This shaft carries a robot's driven wheel, takes torque from a motor coupling and passes part of it to a belt pulley. Positions in mm along the shaft from the bearing housing's seat, outward positive; all bores are 15 mm.
- Ball bearings 9 wide, from −6 to 3 and from 24 to 33.
- Outboard: a 1 mm shim, then the wheel hub from 34 to 73.6, with a 5 mm keyway, held by an M6 end screw and washer.
- Inboard: a 6 mm spacer, pulley with 5 mm keyway from −40.5 to −12, a 1.5 mm guide disc, a retaining ring, then the coupling hub, 19 long, with 5 mm keyway.
- Pulley and coupling must slide on by hand.
- Torque: 18 N·m peak, either way.
- Belt pull: 700 N at −27. Wheel: 160 N at 55.6, and 110 N sideways at 100 mm radius.
- 80 rpm; 1,000 a year.

The belt bends the shaft most at the inner bearing: 700 N × 25.5 mm = 17.9 N·m, or 54 MPa on 15 mm. At the wheel's keyway, 11 N·m from the side force and 2.8 from the weight give about 53 MPa on the reduced section. C45 steel carries that with a wide margin, and gives the keyseats hard enough flanks. At the coupling, 18 N·m presses the flank of the 16 mm keyseat with about 85 MPa.

It is turned, keyseated and ground. Only the two bearing journals are 15.01 mm, for a press fit. Both ends are 14.98 mm, so hub, pulley and coupling slide on. Between the bearings an 18.5 mm shoulder sets their distance.

The keyseats are 3 mm deep and in one line: 16 mm long for wheel and coupling, 25 mm for the pulley. The outer end stops at 72.5 mm, 1.1 mm inside the hub's face, so the end screw clamps the hub and not the shaft.

The part in build123d (millimetres):

```python
"""Long axle."""

import math
from build123d import *

BORE = 15
BEARING_W = 9
BEARING_AT = (-6, 24)
SHOULDER_D, JOURNAL_D, SLIP_D = 18.5, 15.01, 14.98
AXLE_END, END_THREAD = 72.5, 16
LONG_END = -62
AXLE_GROOVE, AXLE_CLIP_AT = (14.3, 1.1), -43.2  # DIN 471, 15
KEY = 5
KEY_L = 16
PULLEY_KEY_L = 25
KEY_DEEP = 3
KEY_GRIP = 0.02
WHEEL_KEY_AT, PULLEY_KEY_AT, COUPLING_KEY_AT = 46, -26, -53


def tan(degrees):
    return math.tan(math.radians(degrees))


def turned(corners):
    """A solid of revolution from its (radius, z) corners."""
    with BuildPart() as body:
        with BuildSketch(Plane.XZ):
            Polygon(*corners, align=None)
        revolve(axis=Axis.Z)
    return body.part


def tapped(d, pitch, depth):
    """A blind tapped hole down from z = 0, drilled three pitches deeper."""
    r, floor = (d - pitch) / 2, -depth - 3 * pitch
    return turned([(0, 0), (d / 2, 0), (d / 2, -depth), (r, -depth), (r, floor), (0, floor - r * tan(20))])


def axle_outline(inner_end):
    slip, journal, shoulder = SLIP_D / 2, JOURNAL_D / 2, SHOULDER_D / 2
    inner, outer = BEARING_AT
    return [(slip - 0.8, AXLE_END), (slip, AXLE_END - 0.8), (slip, outer + BEARING_W), (journal, outer + BEARING_W), (journal, outer), (shoulder - 0.3, outer), (shoulder, outer - 0.3),
            (shoulder, inner + BEARING_W + 0.3), (shoulder - 0.3, inner + BEARING_W), (journal, inner + BEARING_W), (journal, inner), (slip, inner), (slip, inner_end + 0.8), (slip - 0.8, inner_end)]


SHORT_KEYS = ((WHEEL_KEY_AT, KEY_L), (PULLEY_KEY_AT, PULLEY_KEY_L))
LONG_KEYS = (*SHORT_KEYS, (COUPLING_KEY_AT, KEY_L))


def ring(outside, inside, height, z=0):
    with BuildPart() as body:
        with BuildSketch(Plane.XY.offset(z)):
            Circle(outside / 2)
            Circle(inside / 2, mode=Mode.SUBTRACT)
        extrude(amount=height)
    return body.part


inner_end = LONG_END
keys = LONG_KEYS

with BuildPart() as shaft:
    add(turned([(0, AXLE_END), *axle_outline(inner_end), (0, inner_end)]))
    add(ring(BORE, *AXLE_GROOVE, AXLE_CLIP_AT), mode=Mode.SUBTRACT)
    with BuildSketch(Plane.YZ.offset(BORE / 2 - KEY_DEEP)):
        for z, length in keys:
            with Locations((0, z)):
                SlotOverall(length, KEY - KEY_GRIP, rotation=90)
    extrude(amount=KEY, mode=Mode.SUBTRACT)
    with Locations((0, 0, AXLE_END)):
        add(tapped(6, 1, END_THREAD), mode=Mode.SUBTRACT)

result = shaft.part
```
